A sleeved cable bundle, 5.7 mm thick, comes out of the hollow end of a robot joint's pivot and continues as a loose loop that rolls as the joint swings ±120°. We need a holder on the pivot's end face that fixes the bundle there and guides its bend, so that the cable inside the pivot never moves.

The pivot's face is 35 mm across with a 14 mm hole in the middle. Two M3 threads sit on a 25 mm circle, at 90° and 270°. The bundle is to be held by a 2.5 mm cable tie at 135°. A cover lies 11.5 mm above the face.

The space is dry. The part rubs on the sleeve with every swing, for years, so it must not chafe it. Make it for 1,500 joints a year, one each.

The bundle has to get from the middle to the outside without climbing over anything, so the drum is an open C and not a ring. Its band is 16 mm wide with round ends, reaches from 8 to 24 mm radius, and leaves a gap of 11.7 mm for the 5.7 mm bundle.

Acetal is slippery and kind to the sleeve, but a square edge would still chafe it. The loose bundle would rub on one once it wandered 4 mm from the middle of the rim, and the cover stops it only at 4.65 mm. So the whole outline, with the outer rim and the gap's ends, has a 1 mm round on both faces; the 6 mm left flat still backs the 5.7 mm bundle. The outline is cut by laser from 8 mm sheet; only the screw holes, the tie's window and these rounds are milled. A mould would not pay for so plain a shape at this quantity.

At 24 mm outside radius, the bundle's centre bends at about 27 mm. The 8 mm thickness backs its whole width and stays 3.5 mm under the cover. Both screw heads are sunk 3.5 mm, so nothing stands up in the cable's way.

The tie passes through a 6 x 3 mm window at 135°, with 3 mm of plastic outside it to pull against.

CAD program (build123d, mm):

```python
"""Cable drum."""

import math
from build123d import *

SCREWS = {2: (0.4, 3.8, 1.5, 2.4), 2.5: (0.45, 4.5, 2, 2.9), 3: (0.5, 5.5, 2.5, 3.4), 4: (0.7, 7, 3, 4.5), 5: (0.8, 8.5, 4, 5.5), 6: (1, 10, 5, 6.6), 8: (1.25, 13, 6, 9)}


def polar(radius, angle):
    return radius * math.cos(math.radians(angle)), radius * math.sin(math.radians(angle))


def circle_of(d, count, first=0):
    return [polar(d / 2, first + 360 * k / count) for k in range(count)]


HEAD_HOLE = 6
DRUM_D, DRUM_W, DRUM_T, DRUM_ENDS, DRUM_SCREWS, DRUM_SEAT = 48, 16, 8, (-100, 140), circle_of(25, 2, 90), 4.5
DRUM_ROUND = 1  # along the whole outline on both faces, so that no sharp edge chafes the sleeve
TIE_ANGLE, TIE_WINDOW = 135, (19.5, 6, 3)  # radius, length, width


def polygon(corners, plane=Plane.XZ):
    """A polygon through (u, v) or (u, v, corner radius)."""
    with BuildSketch(plane) as sketch:
        with BuildLine():
            Polyline(*[corner[:2] for corner in corners], close=True)
        make_face()
        for u, v, *radius in corners:
            if radius:
                fillet(sketch.vertices().sort_by_distance((u, v, 0))[0], radius[0])
    return sketch.sketch


def on(plane, level, places):
    return [plane.location * Pos(u, v, level) for u, v in places]


def stepped_hole(wall, point=0.0):
    """A hole down from each current location, by the points (radius, level) of its wall."""
    add(Solid.revolve(polygon([(0, 0), *wall, (0, wall[-1][1] - point)]).face(), 360, Axis.Z), mode=Mode.SUBTRACT)


def sink(d, depth, lead=0.0):
    """A blind hole with a lead-in at its mouth."""
    stepped_hole([(d / 2 + lead, 0)] * bool(lead) + [(d / 2, -lead), (d / 2, -depth)])


def clearance(d):
    Hole(SCREWS[d][3] / 2)


with BuildPart() as drum:
    with BuildSketch():
        SlotArc(Edge.make_circle((DRUM_D - DRUM_W) / 2, Plane.XY, *DRUM_ENDS), DRUM_W)
        with Locations(polar(TIE_WINDOW[0], TIE_ANGLE)):
            SlotOverall(*TIE_WINDOW[1:], rotation=TIE_ANGLE + 90, mode=Mode.SUBTRACT)
    extrude(amount=DRUM_T)
    fillet([edge for face in drum.faces().filter_by(Axis.Z) for edge in face.outer_wire().edges()], DRUM_ROUND)
    with Locations(*on(Plane.XY, DRUM_T, DRUM_SCREWS)):
        clearance(3)
        sink(HEAD_HOLE, DRUM_T - DRUM_SEAT)

result = drum.part
```
